Four posts in each dry cabinet, 2,000 a year, carry five shelves on clips that are hooked in without tools. Each stands against the inside of a side sheet, between ledges 1,606.2 mm apart, with its front face 20.8 mm from that sheet; a clip's cheeks, 20 mm wide overall, bear on the face, and its tongue, 13 mm wide and 1.5 mm thick, is tilted in and hooks up behind it. A shelf holds 50 kg on four clips, so each clip brings 123 N and a post 613 N in all, and shelves must adjust over almost the full height in steps under 30 mm, with 246 mm between two shelves as one of the choices.

Each post is a channel with its lips turned out, so it can be spot welded flat to the side sheet while the slotted face stands 20.8 mm clear for the clips' tongues. It is 1.2 mm DC01, laser cut, folded, and powder coated after welding.

The face is 28 mm wide. Its corners have an outside radius of 3.6 mm, which leaves 20.8 mm flat for cheeks 20 mm wide. The lips are 12 mm.

There are 57 slots of 14 × 5 mm. The width gives the tongue 1 mm of play, and the height lets it be tilted through. The pitch is 27.33 mm, a ninth of 246 mm. The first slot starts 55 mm above the lower end.

A loaded clip presses on its slot's lower edge with about 8 MPa (123 / (13 × 1.2)), so thicker sheet would only add weight.

The model, in CadQuery:

```python
"""Upright."""

import cadquery as cq

WIDTH = 600
HEIGHT = 1830
INNER_W = 556
INNER_H = 1660
SKIN = 1.2
PLATE = 1.5
LONG_BEND = 2  # inside radius of the full-height bends, in thicknesses
LIP = 12
JAMB = (WIDTH - INNER_W) / 2
FLOOR_Z = HEIGHT - SKIN - INNER_H
LEDGE_Z = 1775
UPRIGHT_L, UPRIGHT_Z = LEDGE_Z - FLOOR_Z, (LEDGE_Z + FLOOR_Z) / 2
SHELF_H = 20
SHELF_CLEAR = 226
SHELF_Z = 444
SLOT_W, SLOT_H, SLOT_PITCH = 14, 5, (SHELF_CLEAR + SHELF_H) / 9
SLOTS = range(-8, 49)
UPRIGHT_W = 28


def channel(w, depth, t, lip, length, bend=1):
    """U channel along Y with lips that turn out; bend is the inside radius in thicknesses."""
    half = [
        (w / 2, 0),
        (w / 2, depth - t),
        (w / 2 + lip, depth - t),
        (w / 2 + lip, depth),
        (w / 2 - t, depth),
        (w / 2 - t, t),
    ]
    outline = half + [(-x, z) for x, z in reversed(half)]
    body = cq.Workplane("XZ").polyline(outline).close().extrude(length / 2, both=True)

    def at_bend(edge):
        return abs(edge.Center().x) < w / 2 + lip / 2

    # inside of the bends, then outside
    body = body.edges("|Y").edges("not (<Z or >Z)").filter(at_bend).fillet(bend * t)
    return body.edges("|Y").edges("<Z or >Z").filter(at_bend).fillet(bend * t + t)


slots = (
    cq.Workplane("XY")
    .pushPoints([(0, SHELF_Z + i * SLOT_PITCH - PLATE - UPRIGHT_Z + SLOT_H / 2) for i in SLOTS])
    .rect(SLOT_W, SLOT_H)
    .extrude(SKIN)
)

result = channel(UPRIGHT_W, JAMB - SKIN, SKIN, LIP, UPRIGHT_L, LONG_BEND).cut(slots)
```
